- Lets a parent switch a toy robot on and off from its back, by moving a small slide switch behind the panel.
- Datum: top of the switch's body, on the lever's axis; z outward.
- Lever: 2 × 2 mm, 4 mm high, travel 2 mm along x. The switch's own detent holds each end; about 2 N moves it.
- Panel: 1.2 mm thick, inner face at z 1.5. Its slot is 7.2 mm along x and 4.9 mm high, centred on the travel.
- A fingertip must reach the part in a pocket 28 × 12 mm. The slot may not gape at either end, and the part may not fall out.
- It goes in from inside, before the switch, which must then find its way in blind.
- 50,000 a year, dry rooms.

The switch already has a detent, so this part only has to carry a finger's push to the lever. It is one small ABS moulding with no fixing of its own.

A plate of 11 × 7 × 1 mm lies between switch and panel with 0.25 mm of play on either face. It is larger than the slot and so keeps the part in. At each end of the 2 mm travel it still covers the slot by 0.9 mm.

The knob is 4.4 mm square and reaches z 5.2, which is 2.5 mm above the panel, enough for a fingertip. Its top edges are rounded by 0.4 mm.

The socket is 2.2 mm square and ends at z 4.2, so the lever has 0.2 mm of play in it. A 45 degree lead-in, 0.5 mm wider on each side, guides the lever in when the board is lowered onto it, provided that knob and lever have first been pushed to the same end. The lead-in catches a lever up to 0.6 mm off, and the loose knob has 2.8 mm of way in the slot. At the same end the two are 0.4 mm apart; at opposite ends they are 2.4 mm apart, and the lever would land on the plate.

The model, in FreeCAD:

```python
"""Power slider. A knob that sits over the switch's lever; its plate covers the slot and keeps it behind the panel. z = 0 is the top of the switch."""

import math

import FreeCAD as App
import Part
from FreeCAD import Vector

SLIDE_LEVER = (2, 2, 4)
SLIDER_PLATE, SLIDER_KNOB, SLIDER_PLAY, SLIDER_FORK, SLIDER_LEAD = (11, 7, 1), (4.4, 4.4, 5.2), 0.25, 0.2, 0.5


def rounded_rectangle(length, width, radius, z):
    x, y = length / 2, width / 2
    r, m = radius, radius * (1 - math.sqrt(0.5))
    return Part.Wire([
        Part.LineSegment(Vector(-x + r, -y, z), Vector(x - r, -y, z)).toShape(),
        Part.Arc(Vector(x - r, -y, z), Vector(x - m, -y + m, z), Vector(x, -y + r, z)).toShape(),
        Part.LineSegment(Vector(x, -y + r, z), Vector(x, y - r, z)).toShape(),
        Part.Arc(Vector(x, y - r, z), Vector(x - m, y - m, z), Vector(x - r, y, z)).toShape(),
        Part.LineSegment(Vector(x - r, y, z), Vector(-x + r, y, z)).toShape(),
        Part.Arc(Vector(-x + r, y, z), Vector(-x + m, y - m, z), Vector(-x, y - r, z)).toShape(),
        Part.LineSegment(Vector(-x, y - r, z), Vector(-x, -y + r, z)).toShape(),
        Part.Arc(Vector(-x, -y + r, z), Vector(-x + m, -y + m, z), Vector(-x + r, -y, z)).toShape(),
    ])


plate = Part.Face(rounded_rectangle(*SLIDER_PLATE[:2], 1, SLIDER_PLAY)).extrude(Vector(0, 0, SLIDER_PLATE[2]))

sections = []
for z, less in ((SLIDER_PLAY + SLIDER_PLATE[2], 0), (SLIDER_KNOB[2], 0.1)):
    sections.append(rounded_rectangle(SLIDER_KNOB[0] - less, SLIDER_KNOB[1] - less, 0.8, z))
knob = Part.makeLoft(sections, True, False)
knob = knob.makeFillet(0.4, [e for e in knob.Edges if e.CenterOfMass.z > SLIDER_KNOB[2] - 0.01])
slider = plate.fuse(knob)

socket = [size + SLIDER_FORK for size in SLIDE_LEVER[:2]]
slider = slider.cut(Part.makeBox(*socket, SLIDE_LEVER[2] + SLIDER_FORK, Vector(-socket[0] / 2, -socket[1] / 2, 0)))

# lead-in
depth = SLIDER_LEAD + 0.1
x, y = [size / 2 + SLIDER_LEAD for size in socket]
lead = Part.makeWedge(-x, 0, -y, -y + depth, -x + depth, x, depth, y, y - depth, x - depth)
lead = lead.rotated(Vector(0, 0, 0), Vector(1, 0, 0), 90).translated(Vector(0, 0, SLIDER_PLAY))
slider = slider.cut(lead)

result = slider
Part.show(result)
```
